- A sheet of a stepper motor's stator stack that also sheds the stack's heat to the air. Positions are from the shaft axis, angles from +x.
- Rotor: 43.76 mm across, 50 teeth, 0.12 mm air gap.
- Ten coils on poles 36° apart, the first at 90°. Each pole has four teeth at 7.2°, shifted 4.32° from pole to pole.
- Round sheets above and below: 85 mm across, poles 6 mm wide, slots out to 35.5 mm.
- Tie bolts: M4 at (38, 25) and its quarter-turn copies.
- Insulator pegs: 1.6 mm, at radius 37.1 and 54°, 126° and 270°.
- Outline: within 85 mm square. M6 screw heads, 10 mm across, pass at (±35, ±35).
- Flux alternates at 350 Hz at full torque. Winding and iron give off about 44 W into air of 40 °C.
- 200,000 a year.

At 350 Hz eddy currents set the thickness, so this is 0.5 mm M400-50A with an insulating coat. At 200,000 a year it is stamped.

Bore, slots and teeth match the round sheets exactly, so the slots run straight through the stack. The tooth gaps are 1.65 mm wide and 1.2 mm deep. The bore is honed to 44 mm after bonding, since single sheets never line up to a fraction of a 0.12 mm gap.

Outside, the sheet keeps the ears that a round one loses. They reach the full 85 mm square, and heat flows into them from the yoke without a joint. Corner notches start 29.5 mm from the middle and clear the screw heads. Four 4.3 mm holes pass the tie bolts, with 2.35 mm of metal to the ear's edges. The other four ears have 3 mm pilot holes.

The model, in CadQuery:

```python
"""Fin lamination."""

from math import cos, radians, sin, tan
import cadquery as cq

FRAME = 85
EAR = 29.5                      # the corner notches begin this far from the middle
NOTCH_R = 5.5
SCREW_OUT, SCREW_SIDE = 38, 25  # each of the eight ears has one hole
SHEET = 0.5                              # with its coat and varnish
CORE_FLATS = 84
FIN_GAP, FIN_R = 14, 2
FIN_HOLE_D, FIN_PILOT_D = 4.3, 3
BORE_D = 44
POLES, POLE_TEETH, ROTOR_TEETH = 10, 4, 50
POLE_W, SHOE_BACK, YOKE_IN = 6, 24.6, 35.5        # from the axis along a pole
SHOE_SIDE = 5.5                          # a shoe's back ends this far from the pole's middle at most
TOOTH_GAP, TOOTH_DEPTH, SLOT_R = 1.65, 1.2, 0.5
POLE_ANGLE, TOOTH_ANGLE = 360 / POLES, 360 / ROTOR_TEETH
STEP_ANGLE = TOOTH_ANGLE / POLES
INSULATOR_OUT = 37.1
PEG_HOLE_D = 1.8
PEG_ANGLES = (54, 126, 270)              # uneven, so that an insulator goes on one way only


def polar(angle, out, side=0):
    """The point that lies 'out' along a ray and 'side' to its left."""
    a = radians(angle)
    return out * cos(a) - side * sin(a), out * sin(a) + side * cos(a)


def lean(depth, angle):
    return depth * tan(radians(angle))


def four_ways(corners):
    """Corners (x, y[, radius]) of one quadrant, repeated round the axis."""
    return [(*polar(90 * k, c[0], c[1]), *c[2:]) for k in range(4) for c in corners]


TIE_LINES = four_ways([(SCREW_OUT, SCREW_SIDE)])        # tie bolts
HOUSING_LINES = four_ways([(SCREW_SIDE, SCREW_OUT)])    # pilot holes, which no screw passes
POLE_ANGLES = [90 + k * POLE_ANGLE for k in range(POLES)]
PEGS = [polar(a, INSULATOR_OUT) for a in PEG_ANGLES]


def outline(corners):
    """A closed wire from corners (x, y) or (x, y, radius)."""
    points = [cq.Vector(c[0], c[1]) for c in corners]
    wire = cq.Workplane("XY")
    for i, (corner, point) in enumerate(zip(corners, points)):
        radius = corner[2] if len(corner) > 2 else 0
        back = (points[i - 1] - point).normalized()
        ahead = (points[(i + 1) % len(points)] - point).normalized()
        half = back.getAngle(ahead) / 2
        start = point + back * (radius / tan(half))
        wire = wire.lineTo(start.x, start.y) if i else wire.moveTo(start.x, start.y)
        if radius:
            middle = point + (back + ahead).normalized() * (radius / sin(half) - radius)
            end = point + ahead * (radius / tan(half))
            wire = wire.threePointArc((middle.x, middle.y), (end.x, end.y))
    return wire.close()


def tooth_shift(pole):
    """Each pole's teeth stand half a pitch and one step further on than those of the last."""
    half = TOOTH_ANGLE / 2
    return (pole * (half + STEP_ANGLE) + half) % TOOTH_ANGLE - half


def slot_corners(pole):
    """The winding slot between a pole and the next, open to the bore."""
    shoe = (POLE_TEETH - 1) * TOOTH_ANGLE / 2 + 0.2 * TOOTH_ANGLE
    sides = []
    for k, way in ((pole, 1), (pole + 1, -1)):
        a, edge = 90 + k * POLE_ANGLE, tooth_shift(k) + way * shoe
        back = lean(SHOE_BACK, abs(edge))
        bevel = [(*polar(a + edge, BORE_D / 2 + TOOTH_DEPTH), 0.3)] if back > SHOE_SIDE else []
        sides.append([(*polar(a + edge, BORE_D / 2 - 1.5), 0.3), *bevel, (*polar(a, SHOE_BACK, way * min(back, SHOE_SIDE)), 0.3),
                      (*polar(a, SHOE_BACK, way * POLE_W / 2), SLOT_R), (*polar(a, YOKE_IN, way * POLE_W / 2), SLOT_R)])
    bottom = polar(90 + (pole + 0.5) * POLE_ANGLE, YOKE_IN / cos(radians(POLE_ANGLE / 2)))
    return [*sides[0], (*bottom, SLOT_R), *reversed(sides[1])]


TOOTH_GAP_ANGLES = [a + tooth_shift(k) + (n - (POLE_TEETH - 2) / 2) * TOOTH_ANGLE for k, a in enumerate(POLE_ANGLES) for n in range(POLE_TEETH - 1)]
FIN_CORNERS = four_ways([(CORE_FLATS / 2, FIN_GAP / 2 - 0.5), (FRAME / 2, FIN_GAP / 2, 0.5), (FRAME / 2, EAR, FIN_R), (EAR, EAR, NOTCH_R + 0.5),
                         (EAR, FRAME / 2, FIN_R), (FIN_GAP / 2, FRAME / 2, 0.5), (FIN_GAP / 2 - 0.5, CORE_FLATS / 2)])


def stator_window():
    """Bore, winding slots, tooth gaps and the holes for the insulators' pegs, the same in every lamination."""
    window = cq.Workplane("XY").circle(BORE_D / 2).extrude(SHEET)
    for pole in range(POLES):
        window = window.union(outline(slot_corners(pole)).extrude(SHEET))
    for a in TOOTH_GAP_ANGLES:
        gap = cq.Workplane("XY").center(*polar(a, BORE_D / 2)).slot2D(2 * TOOTH_DEPTH, TOOTH_GAP, a).extrude(SHEET)
        window = window.union(gap)
    return window.union(cq.Workplane("XY").pushPoints(PEGS).circle(PEG_HOLE_D / 2).extrude(SHEET))


lamination = (
    outline(FIN_CORNERS)
    .extrude(SHEET)
    .cut(stator_window())
    .cut(cq.Workplane("XY").pushPoints(TIE_LINES).circle(FIN_HOLE_D / 2).extrude(SHEET))
    .cut(cq.Workplane("XY").pushPoints(HOUSING_LINES).circle(FIN_PILOT_D / 2).extrude(SHEET))
)

result = lamination
```
